- Function: the inner cover of a robot's left post, beside the food trays; it hides a steel tube and its cables.
- Tube: 60 mm deep, leaning back 10.5°. The cover lies on its inner face.
- Heights are from the top of a level panel at the post's foot. The cover starts just above it and ends under a head panel, which is square to the tube and 843 mm up on the tube's centre line.
- A sponge strip, 8 x 8 mm, is stuck round the outside of the cover's foot and presses on the lower panel, to keep spills out.
- Four tray pads stand 5 mm out of the tube, centred at 40.5 mm and then every 165 mm. Each is about 46 mm wide and 56 mm high, with slanted sides.
- Three 3.5 mm screws on the tube's centre line, at 119, 449 and 778 mm, clamp this cover and the outer one.
- Outer cover: its rim lies 12 mm outboard of the tube's inner face. It is 98 mm deep and sweeps backward at the foot with a radius of 160 mm.
- Trays slide past, 7 mm inboard of the tube.
- Food splashes, wiping. 150 a year.

The sweep at the foot and the closed edges rule out a simple bent sheet, and 150 a year don't pay for an injection tool. So the liner is vacuum-formed from black ABS and then routed.

It is a shallow dish. The flat face lies on the tube, and with a wall of 2.7 mm it stays 4.3 mm clear of the passing trays. A 45° facet leads from the face to the rim, which gives the draft that forming needs and room for cables behind the tube. The rim follows the outer cover's outline and stops 0.8 mm short of it, so the seam takes up forming error.

Four windows clear the tray pads by 3 mm all round, so the trays' load never reaches the plastic. Three 4.5 mm holes take the screws. Foot and top are trimmed with 0.8 mm gaps to their neighbours, and the sponge strip closes the one at the foot.

The model, in FreeCAD:

```python
"""Left liner.

z = 0 is the floor, 265 below the top of the panel at the post's foot; +x points outboard and +y backward.
On the leaning post, s runs up its front and u backward from it.
"""

import FreeCAD as App
import Part
from FreeCAD import Vector
from math import copysign, cos, radians, sin, sqrt, tan

SIDES = (1, -1)  # signs of a pad's rear, lower dowel and of its front, upper one
CLEAR = {3: 3.4, 4: 4.5, 5: 5.5, 6: 6.6, 8: 9}  # clearance holes
FRONT_Y, LEAN = -262, 10.5
KINK_S = 1139
ARCH = App.Placement(Vector(0, FRONT_Y, 0), App.Rotation(Vector(1, 0, 0), -LEAN))
RIM_X = 217
SEAM = 0.8  # gap between neighbouring covers, which takes up errors of forming and cutting
COVER_X = RIM_X - SEAM
POST_DEPTH = 98
FACET_R = 6
DECK_Z = 225
HOOD_Z = 265
FLARE_R = 160
SHEET = 3
LINER_WALL = 2.7
TRAY_Z = 287
TRAY_PITCH = 165
TRAYS = 4
FLANGE_H = 36
HOLE_ROWS = (14, 29)
UPRIGHT_X = 205
UPRIGHT_U = POST_DEPTH / 2
PAD_EDGE = 7.5
DOWEL_D = 4
DOWEL_PLAY = 1
BOSS_S = (400, 735, 1070)
FLOOR_S = KINK_S - SHEET


def slope(angle):
    return tan(radians(angle))


def front(z, u=0):
    """y at height z of the plane that lies u behind the leaning front."""
    return FRONT_Y + u / cos(radians(LEAN)) + z * slope(LEAN)


def arch_yz(u, s):
    spot = ARCH.multVec(Vector(0, u, s))
    return spot.y, spot.z


HOLE_STEP = TRAY_PITCH * slope(LEAN)
LEVELS = [TRAY_Z + level * TRAY_PITCH for level in range(TRAYS)]
PAD_H = sum(HOLE_ROWS) / 2
PADS = [(front(z + PAD_H, UPRIGHT_U), z + PAD_H) for z in LEVELS]
DOWEL_HEIGHTS = (-DOWEL_D / 2, FLANGE_H + DOWEL_PLAY + DOWEL_D / 2)
FLARE = (front(DECK_Z, POST_DEPTH), DECK_Z, FLARE_R)
LINER_OUTLINE = [(front(DECK_Z - 70), DECK_Z - 70, 22), (120, DECK_Z - 70, 22), (120, DECK_Z, 22), FLARE,
                 (*arch_yz(POST_DEPTH, KINK_S + 50), 22), (*arch_yz(0, KINK_S + 50), 22)]
LINER_X = UPRIGHT_X - LINER_WALL


def beside(corners, by):
    """The same corners moved sideways: to the left of their run, which is inward on an outline."""
    spots, moved = [Vector(y, z, 0) for y, z, r in corners], []
    for k, spot in enumerate(spots):
        into = (spot - spots[k - 1]).normalize()
        out = (spots[(k + 1) % len(spots)] - spot).normalize()
        spot = spot + Vector(-into.y - out.y, into.x + out.x, 0) * (by / (1 + into.dot(out)))
        moved.append((spot.x, spot.y, corners[k][2] - copysign(1, into.cross(out).z) * by))
    return moved


def outline(corners, x):
    """A wire at x through corners (y, z, radius), each rounded by its radius."""
    spots, arcs = [Vector(x, y, z) for y, z, r in corners], []
    for k, spot in enumerate(spots):
        r = corners[k][2]
        back = (spots[k - 1] - spot).normalize()
        on = (spots[(k + 1) % len(spots)] - spot).normalize()
        half = back.getAngle(on) / 2
        middle = (back + on).normalize()
        reach = r / tan(half)
        arcs.append((spot + back * reach, spot + middle * (r / sin(half) - r), spot + on * reach))
    edges = []
    for k, arc in enumerate(arcs):
        edges.append(Part.Arc(*arc).toShape())
        edges.append(Part.LineSegment(arc[2], arcs[(k + 1) % len(arcs)][0]).toShape())
    return Part.Wire(edges)


def dish(corners, rim_x, face_x, wall=0, past=0):
    """A flat face with a soft 45 degree facet all round; with wall, the room inside it, which runs past the rim."""
    way, shift = copysign(1, face_x - rim_x), wall * sqrt(2)
    depth = abs(face_x - rim_x) - wall
    flat_x = face_x - way * wall
    rim = outline(beside(corners, shift - past), rim_x - way * past)
    face = outline(beside(corners, shift + depth), flat_x)
    body = Part.makeLoft([rim, face], True, True)
    return body.makeFillet(FACET_R - wall, [e for e in body.Edges if abs(e.CenterOfMass.x - flat_x) < 0.01])


def pad_outline(play=0):
    half = HOLE_STEP / 2 + PAD_EDGE + play
    ends = [h - PAD_H - side * (PAD_EDGE + play) for side, h in zip(SIDES, DOWEL_HEIGHTS)]
    return [(side * half + end * slope(LEAN), end, 3 + play) for side, end in ((1, ends[1]), (-1, ends[1]), (-1, ends[0]), (1, ends[0]))]


def liner_body(wall=0, past=0):
    return dish(LINER_OUTLINE, COVER_X, LINER_X, wall, past)


def liner_windows():
    windows = []
    for y, z in PADS:
        corners = [(y + a, z + b, r) for a, b, r in pad_outline(3)]
        windows.append(Part.Face(outline(corners, LINER_X - 1)).extrude(Vector(2 * LINER_WALL, 0, 0)))
    return windows


LINER_ENDS = (HOOD_Z + SEAM, FLOOR_S - SEAM)  # z of its foot, s of its top


def make_left_liner():
    liner = liner_body().cut(liner_body(LINER_WALL, 1))
    above_foot = Part.makeBox(100, 1000, 1200, Vector(150, -500, LINER_ENDS[0]))
    below_top = Part.makeBox(100, 1000, 1200, Vector(150, -500, LINER_ENDS[1] - 1200))
    liner = liner.common(above_foot).common(below_top.transformed(ARCH.toMatrix()))
    holes = [Part.makeCylinder(CLEAR[4] / 2, 2 * LINER_WALL, Vector(LINER_X - 1, *arch_yz(UPRIGHT_U, s)), Vector(1, 0, 0))
             for s in BOSS_S]
    return liner.cut(liner_windows() + holes).removeSplitter()


result = make_left_liner()
Part.show(result)
```
